Joins a NEMA 23 servo to a ball screw table's end block. Datum: block face, screw axis.

- Block: 40 mm register, free for the first 3.6 mm of depth; M5 threads at x = ±34.5, z = −22 and 2. Machine bed at z = −35.
- Motor: 57.2 mm square, 1.7 kg, 3.8 N m peak; pilot 38.1 × 1.6 mm; M5 threads in its flange on a 47.15 mm square. Its rear housing blocks screws from behind.
- Coupling between them: 32.5 mm in diameter, from 1 to 42.5 mm off the face, turning at 2,640 rpm. The motor's face must clear it.
- The coupling's last clamp screw, 37.5 mm from the face, is tightened from above with a 3 mm key leaning about 23°. A removable plug will close that opening, and must not be able to drop onto the coupling.
- Carriage caps overrun the face by 10 mm, above z = 21 and beyond x = ±19.
- 1,000 a year.

Screw and motor must share an axis, so the mount centres on both. A 39.97 mm spigot, 3 mm long, enters the block's register, and a 38.13 mm seat takes the motor's pilot. I mill it from 6061-T6 bar in three set-ups.

The coupling ends at 42.5 mm, so a length of 47 mm clears it. A 36 mm bore leaves 1.75 mm around it.

The motor's screws go in from the block side, since the rear housing is in their way. The mount's own screws go in from the motor side at x = ±34.5. Their 9.5 mm counterbores start at 29.75 mm, just outside the 28.6 mm half-width of the motor, so the motor can already be fitted. That makes the mount 82 mm wide.

A 14 × 27 mm window on top admits the key. It stops on a floor 3 mm thick over the bore, with an 11 × 14 mm way for the key, so the plug has a seat. The upper front is cut back 12 mm for the caps.

The part in OpenSCAD (millimetres):

```openscad
// Motor mount. The face on the end block lies at y = 0, the machine bed at z = 0 and the screw's axis at z = 35.

$fn = 96;
eps = 0.01;

WIDTH = 150;
HEIGHT = 70;
AXIS_Z = 35;  // ball screw and motor
EDGE = WIDTH / 2;
CLEAR = 5.5;  // M5
COUNTERBORE = 9.5;
LEAD_IN = 0.5;  // chamfer on seats and spigots
MILL_R = 5.5;  // inside corners that a 10 mm cutter leaves
MOUNT_W = 82;
MOUNT_L = 47;
MOUNT_Z = 2;
MOUNT_R = 2;
RELIEF_L = 12;  // the carriage caps run in here, 10 deep
RELIEF_Z = 50;
NECK_R = 24;
WINDOW_W = 14;
WINDOW_L = 27;
WINDOW_Y = 29;
WINDOW_FLOOR_Z = 56;  // the floor keeps the plug off the coupling, and has a way for the 3 mm key
KEY_WAY_W = 11;
KEY_WAY_L = 14;
KEY_WAY = [(KEY_WAY_W - WINDOW_W) / 2, WINDOW_Y + (WINDOW_L - WINDOW_W - KEY_WAY_L + KEY_WAY_W) / 2];  // at the motor's end, flush with the wall on the clamp screw's side
REGISTER_D = 40;
SPIGOT_PLAY = 0.03;
SPIGOT_L = 3;
MOUNT_BORE = 36;
MOUNT_SCREWS = [[34.5, 13], [34.5, 37]];
MOUNT_GRIP = 11;
MOTOR_GRIP = 12;  // the motor screws go in from the mount's side, since the rear housing stands on their axes
PILOT_D = 38.1;
PILOT_L = 1.6;
BOLT_SQUARE = 47.15;
PILOT_BORE = PILOT_D + SPIGOT_PLAY;
PILOT_DEEP = PILOT_L + 1;

// Each [x, other] on both sides of the centre plane.
function paired(points) = [for (p = points, side = [-1, 1]) [side * p[0], p[1]]];

MOTOR_SCREWS = paired([for (side = [-1, 1]) [BOLT_SQUARE / 2, AXIS_Z + side * BOLT_SQUARE / 2]]);

// Stands children square to the travel at y, with their z along way x Y and their y upward.
module across(y, way = 1) {
    translate([0, y, 0])
        rotate([90, 0, way > 0 ? 180 : 0])
            children();
}

// A slab from bottom to level, with a hump about the screw's axis blended into its top.
module arched(radius, level, half_width, bottom, blend) {
    offset(r = -blend)
        offset(delta = blend) {
            translate([0, AXIS_Z])
                circle(radius);
            translate([-half_width, bottom])
                square([2 * half_width, level - bottom]);
        }
}

// A slot along y, centred on the origin.
module slot(length, width) {
    hull()
        for (side = [-1, 1])
            translate([0, side * (length - width) / 2])
                circle(d = width);
}

// A flat-bottomed seat with its lead-in, downward from z = 0.
module bored(d, deep, lead_in) {
    rotate_extrude()
        polygon([
            [0, eps], [d / 2 + lead_in, eps], [d / 2 + lead_in, 0],
            [d / 2, -lead_in], [d / 2, -deep], [0, -deep]
        ]);
}

// The hole for a socket cap screw, downward from z = 0.
module counterbored(sink, through) {
    translate([0, 0, -sink])
        cylinder(d = COUNTERBORE, h = sink + eps);
    translate([0, 0, -through - eps])
        cylinder(d = CLEAR, h = through + 2 * eps);
}

module mount_outline() {
    offset(r = MOUNT_R)
        offset(delta = -MOUNT_R)
            translate([-MOUNT_W / 2, MOUNT_Z])
                square([MOUNT_W, HEIGHT - MOUNT_Z]);
}

module relief() {
    across(-eps)
        linear_extrude(RELIEF_L + eps)
            difference() {
                translate([-MOUNT_W / 2 - 1, RELIEF_Z - 1])
                    square([MOUNT_W + 2, HEIGHT]);
                arched(NECK_R, RELIEF_Z, EDGE, 0, MILL_R);
            }
}

module register() {
    r = (REGISTER_D - SPIGOT_PLAY) / 2;
    across(0, -1)
        translate([0, AXIS_Z, 0])
            rotate_extrude()
                polygon([
                    [0, -1], [r, -1], [r, SPIGOT_L - LEAD_IN],
                    [r - LEAD_IN, SPIGOT_L], [0, SPIGOT_L]
                ]);
}

difference() {
    union() {
        difference() {
            across(0)
                linear_extrude(MOUNT_L)
                    mount_outline();
            relief();
        }
        register();
    }

    across(MOUNT_L) {
        translate([0, AXIS_Z, 0]) {
            translate([0, 0, -MOUNT_L - SPIGOT_L - 1])
                cylinder(d = MOUNT_BORE, h = MOUNT_L + SPIGOT_L + 2);
            bored(PILOT_BORE, PILOT_DEEP, LEAD_IN);  // NEMA 23 pilot
        }
        for (p = paired(MOUNT_SCREWS))
            translate(p)
                counterbored(MOUNT_L - MOUNT_GRIP, MOUNT_L);
    }

    across(0, -1)
        for (p = MOTOR_SCREWS)  // NEMA 23 bolt square
            translate(p)
                counterbored(MOUNT_L - MOTOR_GRIP, MOUNT_L);

    // with the plug out, the key reaches the coupling's clamp screw through here
    translate([0, WINDOW_Y, WINDOW_FLOOR_Z])
        linear_extrude(HEIGHT - WINDOW_FLOOR_Z + eps)
            slot(WINDOW_L, WINDOW_W);
    translate([KEY_WAY[0], KEY_WAY[1], AXIS_Z])
        linear_extrude(WINDOW_FLOOR_Z - AXIS_Z + eps)
            slot(KEY_WAY_L, KEY_WAY_W);
}
```
